Side panel of a four-wheeled pool robot, left side. Datum: x forward from the robot's centre, y outward, z from the floor.

- Closes the travel gears' room, guards wheels and corner brush, and holds a sweeper strip.
- Chassis: open edge at y 176.5. Four bosses, 7.6 mm across, end at y 172, with holes for 3.5 mm screws, at (x, z) = (−88, 115), (−40, 115), (56, 111), (115, 102). Screws go in from outside.
- Wheels: centres (6, 58) and (−136, 58), radius 58, tyres from y 178 to 217.
- Corner brush: centre (151, 50), radius 50, from y 177 to 240, on a 52 mm core. It is fitted after the panel.
- Sweeper strip: back 4 × 5 mm, top at z 13.5, from (x, y) = (60, 168) to (91, 230).
- Stay above z 9 and inside y 240. Only round the corner brush's gear, whose teeth reach down to z 8, may the panel go as low as the chassis' own edge, at z 3.8.
- Wall knocks at 0.18 m/s, sun, grit. 1,500 a year.

One moulding does all three jobs, in ASA for the sun and the knocks. The panel is 2.8 mm thick with its outer face at y 182. The front flute under its rail ends at x 109, 3 mm before the thicker patch behind it does. Run on to x 120, it would leave a corner of about 3.7 × 3.3 mm beside the brush's guard only 0.3 mm thick.

Curved guards reach out to y 218 over the wheels and y 233 behind the brush. They start with 4.7 mm round the tyres and narrow with their draft, to about 2.9 mm at the tyre's outer edge. Round the brush there are 2 mm. A 55 mm hole lets the brush's core pass, so the brush goes on and off with the panel in place. Round that hole the panel covers the brush's gear and comes down to z 4.

Floors at z 14 join the guards below. Grit would collect there, so the one between the wheels has two openings of 19 × 16 mm.

Sockets find the chassis' four bosses before any screw is in. The screws lie in 7.4 mm wells, which caps can close. The sweeper's groove is 0.5 mm narrower than the strip's back and grips it, so a worn strip is pulled out and replaced.

The part in CadQuery (millimetres):

```python
"""Left carrier."""

import math
import cadquery as cq

DRAFT = 1
CLEAR_D = 3.9
BOSS_D = 7.6
BACK_W = 4
GROOVE_H = 3
GROOVE_RIB = 1.8
GROOVE_GRIP = 0.25
SEAM_Y = 176.5
DECK_X = (150, 114, 71, 30, -5, -53, -107, -146)
DECK_EDGE = (106, 112.5, 119.5, 124.5, 127, 129, 129, 125)
CHEEK_R = 46.5
CARRIER_SCREWS = ((-88, 115), (-40, 115), (56, 111), (115, 102))
SCREW_CAP_D, SCREW_WELL_D, SCREW_SEAT_Y, CARRIER_BOSS_Y = 11.5, 7.4, 174.5, 172
WHEEL_R = 58
FRONT_AXLE, REAR_AXLE, BRUSH_AXLE = (6, WHEEL_R), (-136, WHEEL_R), (151, 50)
MID_AXLE = ((FRONT_AXLE[0] + REAR_AXLE[0]) / 2, WHEEL_R)
CORE_D = 52
PANEL_Y, PANEL_T, GUARD_Y, BRUSH_GUARD_Y, GUARD_FLOOR_Z = 182, 2.8, 218, 233, 14
GUARD_R, BRUSH_GUARD_R, GUARD_DRAFT = 65.5, 55.5, 2.5  # outside, at the root
SWEEPER = ((60, 168), (91, 230))


def polar(r, angle, about=(0, 0)):
    return about[0] + r * math.cos(math.radians(angle)), about[1] + r * math.sin(math.radians(angle))


def bearing_of(a, b):
    return math.degrees(math.atan2(b[1] - a[1], b[0] - a[0]))


def rect(x0, x1, y0, y1):
    return [(x0, y0), (x1, y0), (x1, y1), (x0, y1)]


def sector(a0, a1, at):
    """A wedge about a centre, which reaches well past the guards."""
    return [at, *(polar(120, a0 + (a1 - a0) * k / 4, at) for k in range(5))]


def bar(a, b, w):
    """A straight band of width w."""
    angle = bearing_of(a, b)
    return [polar(w / 2, angle - 90, a), polar(w / 2, angle - 90, b), polar(w / 2, angle + 90, b), polar(w / 2, angle + 90, a)]


def drawn_in(points, d):
    """The corners of a polygon whose sides all move in by d."""
    before, after = points[-1:] + points[:-1], points[1:] + points[:1]
    d *= math.copysign(1, sum(p[0] * q[1] - q[0] * p[1] for p, q in zip(points, after)))
    corners = []
    for a, b, c in zip(before, points, after):
        s, t = math.radians(bearing_of(a, b)), math.radians(bearing_of(b, c))
        k = d / (1 + math.cos(t - s))
        corners.append((b[0] - k * (math.sin(s) + math.sin(t)), b[1] + k * (math.cos(s) + math.cos(t))))
    return corners


def slab(points, z0, z1, draft=0.0, plane="XY"):
    """A polygon drawn out from z0 to z1, which narrows on the way by the draft angle."""
    if not draft:
        return cq.Workplane(plane).workplane(offset=z0).polyline(points).close().extrude(z1 - z0)
    frame = cq.Plane.named(plane)
    end = drawn_in(points, abs(z1 - z0) * math.tan(math.radians(draft)))
    near = [frame.toWorldCoords((x, y, z0)) for x, y in points]
    far = [frame.toWorldCoords((x, y, z1)) for x, y in end]
    sides = [[near[k - 1], near[k], far[k], far[k - 1]] for k in range(len(points))]
    faces = [cq.Face.makeFromWires(cq.Wire.makePolygon(loop, close=True)) for loop in (near, far, *sides)]
    return cq.Workplane(obj=cq.Solid.makeSolid(cq.Shell.makeShell(faces)))


def across(points, y0, y1, draft=0.0):
    """The same for a polygon (x, z), drawn out along y."""
    return slab(points, -y0, -y1, draft, "XZ")


def along(points, x0, x1):
    """The same for a polygon (y, z), drawn out along x."""
    return slab(points, x0, x1, plane="YZ")


def disc(d, at, y0, y1, draft=0.0):
    """A disc about (x, z), drawn out along y."""
    h, start, way = abs(y1 - y0), cq.Vector(at[0], y0, at[1]), cq.Vector(0, math.copysign(1, y1 - y0), 0)
    if not draft:
        return cq.Workplane(obj=cq.Solid.makeCylinder(d / 2, h, start, way))
    return cq.Workplane(obj=cq.Solid.makeCone(d / 2, d / 2 - h * math.tan(math.radians(draft)), h, start, way))


def flute(x0, x1, z0, z1):
    return (
        cq.Workplane("XZ", origin=((x0 + x1) / 2, PANEL_Y + 1, (z0 + z1) / 2))
        .sketch().rect(x1 - x0, z1 - z0).vertices().fillet(1).finalize()
        .extrude(PANEL_T + 1 - 0.3, taper=12)
    )


def guard_cone(centre, r, reach, draft=GUARD_DRAFT):
    return disc(2 * r, centre, PANEL_Y - PANEL_T - 3.5, reach, draft)


GUARDS = ((REAR_AXLE, GUARD_R, GUARD_Y, GUARD_DRAFT, -50, 126), (FRONT_AXLE, GUARD_R, GUARD_Y, GUARD_DRAFT, -50, 230), (BRUSH_AXLE, BRUSH_GUARD_R, BRUSH_GUARD_Y, 0.8, 80, 228))
SWEEPER_Z, HALF_GATE_X = GUARD_FLOOR_Z - 0.5, -80
RAIL = [(x, z - 0.3) for x, z in zip(DECK_X, DECK_EDGE)][::-1]


def rail_room():
    """Behind the carrier's panel, under its rail."""
    plan = [(-150, 90), (-150, 121.4), *((x, z - 2.5) for x, z in RAIL[1:]), (156, 101.6), (156, 99), (151, 96), (205, 96), (205, -5), (-150, -5)]
    return across(plan, SEAM_Y - 1, PANEL_Y - PANEL_T)


def sweeper_holder():
    (a, b), lap = SWEEPER, GROOVE_RIB + 0.3
    return bar(polar(lap, bearing_of(b, a), a), polar(lap, bearing_of(a, b), b), BACK_W + 2 * lap)


def screw_wells():
    """The carrier's screws lie in these, under their caps."""
    return [disc(SCREW_WELL_D, p, SCREW_SEAT_Y, PANEL_Y + 1, -0.5) for p in CARRIER_SCREWS]


def make_panel():
    """The panel with its chamfered rail, and the round cheek beside the brush."""
    y0, y1 = SEAM_Y, PANEL_Y
    foot, shoulder = (-136, GUARD_FLOOR_Z + 0.2), (161, 103.4)
    cheek_top, cheek_end = polar(CHEEK_R - 0.5, 32, BRUSH_AXLE), polar(CHEEK_R - 0.5, -128, BRUSH_AXLE)
    # the panel's lower edge runs on into the cheek
    plan = [(-136, 100), (-166, 114), (-164, 120.7), *RAIL, shoulder, cheek_top, polar(20, bearing_of(foot, cheek_end), cheek_end), foot]
    panel = (
        across(plan, y0, y1, DRAFT)
        .faces(">Y").edges()
        .filter(lambda e: e.Center().z > 104.9 and e.Center().x > -150)
        .chamfer(1.5)
    )
    # the slope from the shoulder trims the cheek
    slope = bearing_of(shoulder, cheek_top)
    trim = across([polar(-80, slope, shoulder), polar(120, slope, cheek_top), (90, -10)], y0, y1, DRAFT)
    cheek = disc(2 * (CHEEK_R - 0.5), BRUSH_AXLE, y0, y1, DRAFT).intersect(trim)
    return panel.union(cheek)


def make_left_carrier():
    y0, y1, floor = SEAM_Y, PANEL_Y, GUARD_FLOOR_Z
    inner = y1 - PANEL_T
    carrier = make_panel().cut(rail_room())
    for p in CARRIER_SCREWS:
        carrier = carrier.union(disc(SCREW_CAP_D + 0.3, p, inner + 1, CARRIER_BOSS_Y - 1.5, DRAFT))
    carrier = carrier.union(across(rect(58, 112, 80, 96), y0 + 0.6, inner + 1)).union(across(rect(-92, -38, 88, 106), y0 + 0.6, inner + 1))
    carrier = carrier.cut(flute(50, 109, 83, 93.5)).cut(flute(-100, -30, 92, 103.5))  # flute under the rail; the front one ends before the patch behind it does

    # guards over the wheels and the brush, and the floors between them
    above_floor = cq.Workplane("XY", origin=(0, 0, floor + 0.6)).box(600, 600, 200, centered=(True, True, False))
    for centre, r, reach, draft, a0, a1 in GUARDS:
        span = across(sector(a0, a1, centre), inner, reach + 1, DRAFT).intersect(above_floor)
        carrier = carrier.union(guard_cone(centre, r, reach, draft).intersect(span))
    for (centre, r, reach, draft, *_), depth, ends in ((GUARDS[0], 4, (112, 126)), (GUARDS[2], 11, (80, 96))):
        end = across(sector(*ends, centre), y0, inner).cut(disc(2 * (r - depth), centre, y0 - 1, inner + 1))
        carrier = carrier.union(guard_cone(centre, r, reach, draft).intersect(end))

    def tray_side(reach):
        return [(inner, floor - 0.2), (reach, floor + 0.4), (reach, floor + 2.4), (inner, floor + 3)]

    brush_tray = along(tray_side(BRUSH_GUARD_Y), 46, 116).intersect(
        slab([(40, 170), (120, 170), (120, 240), (88, 240), (84, GUARD_Y), (40, GUARD_Y)], 0, 30)
    )
    carrier = carrier.union(along(tray_side(GUARD_Y), -96, -34)).union(brush_tray)
    carrier = carrier.union(across([(105.4, floor + 1), (109, floor + 1), (105.4, floor + 6.5)], inner, BRUSH_GUARD_Y, 0.6))  # blunts the sharp corner behind the brush's guard
    for centre, r, reach, *_ in GUARDS[:2]:
        carrier = carrier.cut(guard_cone(centre, r - PANEL_T, reach + 1))
    centre, r, reach, *_ = GUARDS[2]
    carrier = carrier.cut(disc(2 * (r - PANEL_T - 0.7), centre, y1, reach + 1, -0.6)).cut(disc(CORE_D + 3, centre, y0 - 1, y1 + 1))

    holder = slab(sweeper_holder(), floor + 2.3, SWEEPER_Z - GROOVE_H, DRAFT)
    carrier = carrier.union(holder.cut(along([(160, floor + 1.8), (y1, floor + 2.2), (y1, 30), (160, 30)], 40, 120)))
    for x in (MID_AXLE[0] - 20, MID_AXLE[0] + 1):
        carrier = carrier.cut(slab(rect(x, x + 19, 187, 203), floor + 3.2, floor - 1, -DRAFT))  # grit falls out here
    # the groove that grips a strip brush's back
    carrier = carrier.cut(slab(drawn_in(bar(*SWEEPER, BACK_W), GROOVE_GRIP), SWEEPER_Z - 5, SWEEPER_Z))
    carrier = carrier.cut(across(rect(HALF_GATE_X - 4, HALF_GATE_X + 4, 120, DECK_EDGE[-2] - 0.6), y0 - 1, y0 + 0.6, 5))  # room for the mark that the mould's gate leaves on the chassis' edge
    for p in CARRIER_SCREWS:
        carrier = carrier.cut(disc(BOSS_D + 0.2, p, CARRIER_BOSS_Y, CARRIER_BOSS_Y - 2, -8))  # sockets that find the chassis' bosses
    for tool in (*screw_wells(), *(disc(CLEAR_D, p, CARRIER_BOSS_Y - 1, y0) for p in CARRIER_SCREWS)):
        carrier = carrier.cut(tool)
    return carrier


result = make_left_carrier()
```
